- First link of a charging robot's arm; 100 a year, outdoors.
- Datum: shoulder axis at the fixed output face; x to the elbow, z up.
- A shoulder drive enters from below. Its flange seats at z = 16 on ten M6 screws, 95 mm round centres x = 0 and 52; its body needs a way of 87 mm radius and rises to z = 143.
- Elbow at x = 450: output face at z = 132, 60 mm pilot, eight M5 on a 77 mm circle, screwed from above; cables pass its centre. Stop pin, 12 mm, at x = 370.
- The forearm swings ±148° below: top at z = 116 within 196 mm of the elbow, falling to z = 1 at 277 mm.
- A cover of 116 mm end radius and a motor drive sit on top, at z = 186: the cover on six M4 at x = 20, 225 and 430, y = ±66, the drive on two M3 at x = 225, y = ±33.
- A fixed wall stands 134 mm behind the shoulder, flat for 80 mm to each side and then falling back at 45°; travel ±100°.
- Loads: 210 Nm droop at the elbow; peak torques 200 Nm at the shoulder, 130 Nm at the elbow.

The link is a hollow box, deep at one end and shallow at the other. Sand casting in A356, heat-treated to T6, forms it round one core with an affordable pattern; both joint faces are then milled in one set-up.

The outline has 116 mm end radii, to match the cover and leave 18 mm to the wall up to 90° of travel. Beyond that the flank closes on the edge of the wall's flat: at 100° it passes at 134 x sin 100° - 80 x cos 80° - 116 = 2 mm. A hand can be trapped there, so from 85° the shoulder creeps at 3° a second and stops at an unexpected 6 Nm. The root is 170 mm deep for the drive. From x = 160 the underside slopes up to z = 134, leaving a 52 mm tip under which the forearm folds.

Walls are 4.5 mm with 1.5° of draft. The root's rim is 14 mm thick for the M6 threads. At the elbow a 14 mm pad carries the outer arm, and five 4 mm ribs tie it to walls and roof, because the droop would otherwise bend the thin underside. The most loaded M5 screw sees 4 x 210 / (8 x 0.077) = 1.4 kN.

Two openings in the roof, 104 mm wide, support the core and let a hand reach the elbow screws and the drive.

The part in build123d (millimetres):

```python
"""Upper arm."""

import math
from functools import cache
from typing import NamedTuple
from build123d import *

UP = (0, 0, 1)
DOWN = (0, 0, -1)
ON = (Align.CENTER, Align.CENTER, Align.MIN)
SIDES = (-1, 1)
PITCH = {3: 0.5, 4: 0.7, 5: 0.8, 6: 1, 8: 1.25, 10: 1.5, 20: 1.5}
CLEARANCE = {3: 3.4, 4: 4.5, 5: 5.5, 6: 6.6, 8: 9, 10: 11}
COUNTERBORE = {3: 6.5, 4: 8, 5: 10, 6: 11, 8: 15, 10: 18}
LINK = 450
ELBOW_RISE = 132
WALL = 4.5
RIM = 14
PAD = 14
PAD_PROUD = 2
UPPER_R, UPPER_TOP, UPPER_DRAFT, UPPER_STEP, HATCH_R, HATCH_L = 116, 186, 1.5, (160, 222), 52, 100
HOOD_POST_X = (20, 225, 430)
HOOD_POST_Y = 66
UPPER_DRIVE_X = 225
RIB_T = 4
RIB_ANGLES = (0, 60, -60, 120, -120)
GAP = 9
DECK_FLANGE = 7
SPIGOT_H = 3
DRIVE = (48, 58, 20)


class Reducer(NamedTuple):
    """Catalogue sizes of a strain-wave unit with its crossed roller bearing."""
    size: int
    case_d: float
    case_t: float
    case_pcd: float
    case_m: int
    case_n: int
    out_d: float
    out_pcd: float
    out_m: int
    pilot: float
    grams: int


class Module(NamedTuple):
    """A belt-driven joint on its deck."""
    name: str
    reducer: Reducer
    shaft_d: float
    tube_d: float
    motor: tuple  # watts, diameter, length, grams
    brake: tuple  # torque and diameter of the parking brake on its back
    length: float  # of the reducer, below its seat
    seal: tuple  # type and section of the V-ring
    opening: tuple  # radius of the link's opening, and distance of its second centre
    deck_m: int
    post_y: float
    pin: tuple  # radius and angle of the two stop pins
    dowel: tuple  # their diameter and length


SHOULDER = Module("Shoulder", Reducer(32, 142, 27, 132, 5, 12, 115, 100, 6, 85, 4400), 45, 34, (400, 90, 42, 1140), (0.14, 32), 29, ("VL-120", 6.5), (87, 52), 6, 54, (80, 71), (12, 20))
ELBOW = Module("Elbow", Reducer(25, 110, 20, 102, 4, 12, 90, 77, 5, 60, 2100), 38, 27, (200, 90, 30, 740), (0.06, 26), 24, ("VA-90", 6), (87, 52), 6, 54, (80, 21), (12, 20))


def polar(radius, angle, z=0.0, x=0.0):
    return (x + radius * math.cos(math.radians(angle)), radius * math.sin(math.radians(angle)), z)


def ring(pcd, count, z=0.0, start=None):
    return [polar(pcd / 2, (180 / count if start is None else start) + 360 * k / count, z) for k in range(count)]


def outline(points, radius=0.0, plane=Plane.XY):
    """A polygon whose corners are rounded by radius, or by their own third number."""
    with BuildSketch(plane) as sketch:
        corners = [p[:2] for p in points]
        area = sum(a[0] * b[1] - a[1] * b[0] for a, b in zip(corners, corners[1:] + corners[:1]))
        Polygon(*(corners if area > 0 else corners[::-1]), align=None)
        for p in points:
            if r := (p[2] if len(p) > 2 else radius):
                fillet(sketch.vertices().sort_by_distance((p[0], p[1], 0))[0], r)
    return sketch.sketch


def stadium(x0, x1, radius, z=0.0):
    with BuildSketch(Plane.XY.offset(z)) as sketch, Locations(((x0 + x1) / 2, 0)):
        SlotCenterToCenter(x1 - x0, 2 * radius) if x1 > x0 else Circle(radius)
    return sketch.sketch


def sunk(sketch, amount, way=DOWN):
    extrude(sketch, amount, dir=way, mode=Mode.SUBTRACT)


def pegs(points, way, d, length, mode=Mode.ADD):
    with Locations(*[Plane(p, z_dir=way).location for p in points]):
        Cylinder(d / 2, length, align=ON, mode=mode)


class Drilling(NamedTuple):
    """A pattern of like holes; each starts at its point and runs along way."""
    points: list
    way: tuple
    d: float
    depth: float
    through: bool = True
    m: float = 0
    thread: float = 0
    ream: bool = False
    counterbore: float = 0
    countersink: float = 0
    tip: float = 0  # length of the drill's point, where it matters


def cleared(points, way, m, depth, counterbore=0, countersunk=False):
    return Drilling(points, way, CLEARANCE[m], depth, m=m, counterbore=counterbore, countersink=round(2.24 * m + 0.2, 1) * countersunk)


def tapped(points, way, m, length, through=False):
    return Drilling(points, way, round(m - PITCH[m], 1), length if through else length + 2.5 * PITCH[m], through, m, length)


def reamed(points, way, d, depth, through=True):
    return Drilling(points, way, d, depth, through, ream=True)


def dowelled(points, way, d, depth, through=True):
    """Reamed under size, for a dowel pin that is pressed in."""
    return reamed(points, way, round(0.9975 * d, 2), depth, through)


def drill(holes):
    for h in holes.values():
        steps = [(h.d / 2, 0), (h.d / 2, h.depth)]
        if h.thread:
            steps = [(h.m / 2, 0), (h.m / 2, h.thread)] + [(h.d / 2, h.thread), (h.d / 2, h.depth)] * (not h.through)
        elif h.counterbore:
            steps = [(COUNTERBORE[h.m] / 2, 0), (COUNTERBORE[h.m] / 2, h.counterbore), (h.d / 2, h.counterbore), steps[1]]
        elif h.countersink:
            steps = [(h.countersink / 2, 0), (h.d / 2, (h.countersink - h.d) / 2), steps[1]]
        tool = Solid.revolve(outline([(0, 0), *steps, (0, h.depth + h.tip)], plane=Plane.XZ).face(), 360, Axis.Z)
        with Locations(*[Plane(p, z_dir=h.way).location for p in h.points]):
            add(tool, mode=Mode.SUBTRACT)


def device_holes(size, m=4):
    return {"ears": cleared([(0, s * (size[1] / 2 + m + 1), 3) for s in SIDES], DOWN, m, 3)}


LINK_FACE = -GAP - DECK_FLANGE


def deck_screws(j, z):
    radius, reach = j.opening
    return [polar(radius + 8, a, z, reach * (abs(a) < 90)) for a in range(-144, 181, 36)]


def stepped(points):
    """Takes away what lies inside a side view's outline."""
    extrude(outline(points, plane=Plane.XZ), 200, both=True, mode=Mode.SUBTRACT)


def drafted(plan, depth, draft):
    """Sinks a plan downward, narrowing by the draft."""
    extrude(Face(plan.face().outer_wire()) if plan.face().normal_at().Z < 0 else -plan.face(), depth, taper=draft)


def rim_of(part, which):
    """The edges between the upright walls and the faces that look up (1) or down (-1)."""
    faces = part.faces().filter_by(lambda f: f.normal_at().Z * which > 0.3)
    edges = [e for f in faces for e in f.edges()]
    return [e for e in edges if sum(e.is_same(other) for other in edges) == 1]


def output_seat(r, x, z):
    """Recess for the pilot of the next reducer's output, and the cable way through it."""
    pegs([(x, 0, z)], UP, r.pilot, SPIGOT_H + 1, Mode.SUBTRACT)
    pegs([(x, 0, z)], UP, r.pilot - 16, PAD, Mode.SUBTRACT)


def tip_holes(j, z):
    r = j.reducer
    return {"output": cleared([(LINK + x, y, z + PAD) for x, y, _ in ring(r.out_pcd, 8)], DOWN, r.out_m, PAD), "pin": dowelled([(LINK - j.pin[0], 0, z)], UP, j.dowel[0], PAD + PAD_PROUD)}


def drive_screws(x, z):
    return [(x, p[1], z) for p in device_holes(DRIVE, 3)["ears"].points]


upper_holes = tip_holes(ELBOW, ELBOW_RISE) | {
    "deck": tapped(deck_screws(SHOULDER, -LINK_FACE), UP, 6, RIM, True),
    "drive": tapped(drive_screws(UPPER_DRIVE_X, UPPER_TOP), DOWN, 3, 9, True),
    "hood": tapped([(x, s * HOOD_POST_Y, UPPER_TOP) for x in HOOD_POST_X for s in SIDES], DOWN, 4, 9, True),
}
UPPER_PAD, SPOT_FACE, HAND_HOLES = (LINK - ELBOW.pin[0] + 38, LINK, 50), 90, ((0, HATCH_L), (LINK, LINK))


@cache
def upper_arm_body(inset=0.0):
    """Deep at the root, where the shoulder's drive lies, and stepped so that the forearm folds under it."""
    (x0, x1), floor, under = UPPER_STEP, (RIM if inset else 0) - LINK_FACE, ELBOW_RISE + PAD_PROUD + inset
    top = UPPER_TOP - inset
    with BuildPart() as body:
        drafted(stadium(0, LINK, UPPER_R - inset, top), top - floor, UPPER_DRAFT)
        slope = (x1 - x0) / (ELBOW_RISE + LINK_FACE)
        x0, x1 = (x0 + (z + LINK_FACE) * slope - inset * math.hypot(1, slope) for z in (0, under))
        stepped([(x0, 0), (700, 0), (700, under), (x1, under, 12 + inset)])
        fillet(rim_of(body.part, -1) + rim_of(body.part, 1) * bool(inset), 4 if inset else 6)
    return body.part


def boss(x0, x1, radius, z, height):
    """A cast pad with sloping flanks, whose face lies at z; it widens over height toward its wall."""
    with BuildPart() as pad:
        loft([stadium(x0, x1, radius, z), stadium(x0, x1, radius + abs(height) * 0.4, z + height)], ruled=True)
    return pad.part


def upper_arm_room():
    pad = ELBOW_RISE + PAD + PAD_PROUD
    rib = outline([(SPOT_FACE / 2 + 2, ELBOW_RISE), (1.2 * UPPER_R, ELBOW_RISE), (1.2 * UPPER_R, UPPER_TOP), (HATCH_R + 5, UPPER_TOP), (SPOT_FACE / 2 + 2, pad)], plane=Plane.XZ)
    with BuildPart() as room:
        add(upper_arm_body(WALL))
        add(boss(*UPPER_PAD, pad, -PAD), mode=Mode.SUBTRACT)
        for angle in RIB_ANGLES:  # they tie the pad, from which the outer arm hangs, to walls and roof
            extrude(rib.moved(Location((LINK, 0, 0), (0, 0, angle))), RIB_T / 2, both=True, mode=Mode.SUBTRACT)
        for name in ("drive", "hood"):
            with Locations(*[(x, y, UPPER_TOP - 9) for x, y, _ in upper_holes[name].points]):
                Cone(6, 9, 6, align=ON, mode=Mode.SUBTRACT)
    return room.part


with BuildPart() as arm:
    add(upper_arm_body())
    add(boss(*UPPER_PAD, ELBOW_RISE, PAD_PROUD + 1))
    add(upper_arm_room(), mode=Mode.SUBTRACT)
    sunk(stadium(0, SHOULDER.opening[1], SHOULDER.opening[0], -LINK_FACE), RIM + 1, UP)
    for span in HAND_HOLES:
        sunk(stadium(*span, HATCH_R, UPPER_TOP), WALL + 1)
    pegs([(LINK, 0, ELBOW_RISE + PAD)], UP, SPOT_FACE, PAD_PROUD, Mode.SUBTRACT)
    output_seat(ELBOW.reducer, LINK, ELBOW_RISE)
    drill(upper_holes)

result = arm.part
```
